A cleaning robot parks over a dock and charges through two contacts in its underside. This is one of them. Datum: the contact's centre in plan, heights above the floor.

- The dock's sprung contact presses up with 2 N and carries 0.6 A at 19 V. It scrapes over the face at each docking.
- The plastic underside lies at z 10, with an opening of 21.5 × 16.5 mm in a recess of 28 × 23 mm, 0.4 mm deep. The contact should stand slightly proud of the underside.
- Inside, two plastic posts with 1.75 mm screw holes end at z 19.3, at 14.2 mm to each side.
- A lead is soldered on inside the robot.
- Wet shoes and floor cleaner may leave it damp.
- Needed: 120,000 a year.

One strip can be contact face, spacer and terminal together. I stamp it from 0.5 mm brass in a progressive die, which suits 120,000 a year, and plate it with nickel against scraping and damp. The lead is soldered to the nickel, which needs an activated flux.

The section is a hat. A face of 21 × 16 mm fills the opening with 0.25 mm all round. Two legs rise 10 mm and turn outward into flanges that lie on the posts. This puts the face at z 9.8, or 0.2 mm proud of the underside and 0.6 mm proud of the recess round it.

The flanges reach 17 mm to each side, with 2.5 mm holes for 2.2 mm screws, and leave brass beside the heads for the lead. Under 2 N the face bends by only about 0.02 mm, so it needs no support behind it. All bends have a 0.5 mm inner radius, equal to the thickness.

The model, in build123d:

```python
"""Charging pad. z 0 is the face that the dock touches, 9.8 above the floor."""

from build123d import *

SIDES = (1, -1)
CLEAR = {2.2: 2.5, 2.6: 3, 2.9: 3.3}
PAD = (21, 16)
PAD_T, PAD_BEND, PAD_RISE, PAD_FLANGE, PAD_SCREW = 0.5, 0.5, 10, 17, 14.2


def paired(half):
    """The corners of one half, followed by those of the half mirrored in x."""
    return [*half, *[(-c[0], *c[1:]) for c in reversed(half)]]


def outline(*corners):
    """A polygon of corners (x, y), or (x, y, radius) where it is rounded."""
    with BuildSketch() as s:
        Polygon(*[c[:2] for c in corners], align=None)
        for x, y, *radius in corners:
            if radius and radius[0]:
                fillet(s.vertices().sort_by_distance((x, y, 0))[0], radius[0])
    return s.sketch


def discs(places, d):
    with BuildSketch() as s:
        with Locations(*[tuple(p) for p in places]):
            Circle(d / 2)
    return s.sketch


def prism(sketch, z0, z1, angle=0):
    """The sketch, laid at z0 and extruded to z1; it narrows on the way by the draft angle."""
    way, solids = Vector(0, 0, 1 if z1 > z0 else -1), []
    for face in [f for s in (sketch if isinstance(sketch, list) else [sketch]) for f in s.faces()]:
        solid = Solid.extrude(Pos(0, 0, z0) * face, way * abs(z1 - z0))
        if angle:
            solid = solid.draft([f for f in solid.faces() if abs(f.normal_at().Z) < 0.5], Plane((0, 0, z0), z_dir=way), angle)
        solids.append(solid)
    return Compound(solids)


def along(sketch, y0, y1, angle=0):
    """A sketch of (x, z), extruded from y0 to y1."""
    return Plane.XZ * prism(sketch, -y0, -y1, angle)


def solids_of(shapes):
    return [solid for shape in shapes for solid in (solids_of(shape) if isinstance(shape, list) else shape.solids())]


def join(*shapes):
    add(solids_of(shapes))


def cut(*shapes):
    add(solids_of(shapes), mode=Mode.SUBTRACT)


def pocket(sketch, z0, z1, angle=0):
    cut(prism(sketch, z0, z1, angle))


def mirrored(places):
    return [(s * x, y) for x, y in places for s in SIDES]


t, half, bend = PAD_T, PAD[0] / 2, PAD_BEND
section = paired([(half, 0, bend + t), (half, PAD_RISE - t, bend), (PAD_FLANGE, PAD_RISE - t), (PAD_FLANGE, PAD_RISE), (half - t, PAD_RISE, bend + t), (half - t, t, bend)])
with BuildPart() as p:
    join(along(outline(*section), -PAD[1] / 2, PAD[1] / 2))
    pocket(discs(mirrored([(PAD_SCREW, 0)]), CLEAR[2.2]), 0, PAD_RISE)

result = p.part
```
